The drone's tank is moulded, and its skin is too rough and thin for a thread. Design the neck that gives it one.

Heights are from the tank's skin, which is flat and 3 mm thick, of HDPE, with a 104 mm hole. The neck becomes part of the tank and must never leak. The cap has an M110 x 3 thread, engages to 24 mm below your top edge, and presses a sponge ring, 96 to 110.8 mm across, 1 mm down over that edge. A strainer basket hangs inside: 94 mm across, with a rim 100.6 mm across and 2 mm thick, which the sponge must not touch. Up to 40 mm of height is free. The operator pours from a can, in gloves, several times an hour. 200 a year.

To be leak-free for good, the neck is welded, so it must be of the tank's own HDPE. At 200 a year it is turned from thick tube and spin-welded. Being round, it suits both steps.

A spigot of 103.6 mm centres it in the hole and is as long as the wall is thick. A flange, 120 mm across and 3 mm thick, lies on the skin and gives the weld its area.

The neck stands 33 mm high. The thread covers the top 24 mm, as far as the cap reaches, with a 6 mm run-out below it for the tool. The 98 mm bore clears the basket by 2 mm all round and leaves 3.75 mm of wall at the run-out.

At the top a recess, 101 mm across and 3.5 mm deep, takes the basket's rim and thins the wall there to about 2.7 mm at the thread's root. The rim then lies 1.5 mm below the edge. The sponge is pressed down only 1 mm, so it seals on the neck and not on the basket.

CAD program (OpenSCAD, mm):

```openscad
// Filler neck.

$fn = 192;

FILLER_THREAD = [110, 3];  // diameter, pitch
FILLER_BORE = 98;
FILLER_H = 33;
FILLER_CAP = [120, 30, 3];
NECK_FLANGE = 3;
NECK_SPIGOT = 3;

FILLER_HOLE = FILLER_BORE + 6;
STRAINER_RIM = [FILLER_BORE + 3, 3.5];  // diameter, depth

eps = 0.01;

// The outside of a neck that is spin-welded into the tank; z = 0 is the tank's skin.
function neck_profile(thread, hole, flange, height) =
    let (
        d = thread[0],
        pitch = thread[1],
        spigot = hole / 2 - 0.2,
        root = d / 2 - 0.75 * pitch,
        run_out = NECK_FLANGE + 2 * pitch
    )
    [
        [spigot, -NECK_SPIGOT],
        [spigot, 0],
        [flange / 2, 0],
        [flange / 2, NECK_FLANGE],
        [root, NECK_FLANGE],
        [root, run_out],
        [d / 2, run_out],
        [d / 2, height - pitch / 2],
        [d / 2 - pitch / 2, height]
    ];

FILLER_PROFILE = neck_profile(FILLER_THREAD, FILLER_HOLE, FILLER_CAP[0], FILLER_H);

module neck() {
    difference() {
        rotate_extrude()
            polygon(concat(
                [[FILLER_BORE / 2, -NECK_SPIGOT]],
                FILLER_PROFILE,
                [[FILLER_BORE / 2, FILLER_H]]
            ));
        translate([0, 0, FILLER_H - STRAINER_RIM[1]])
            cylinder(d = STRAINER_RIM[0], h = STRAINER_RIM[1] + eps);
    }
}

neck();
```
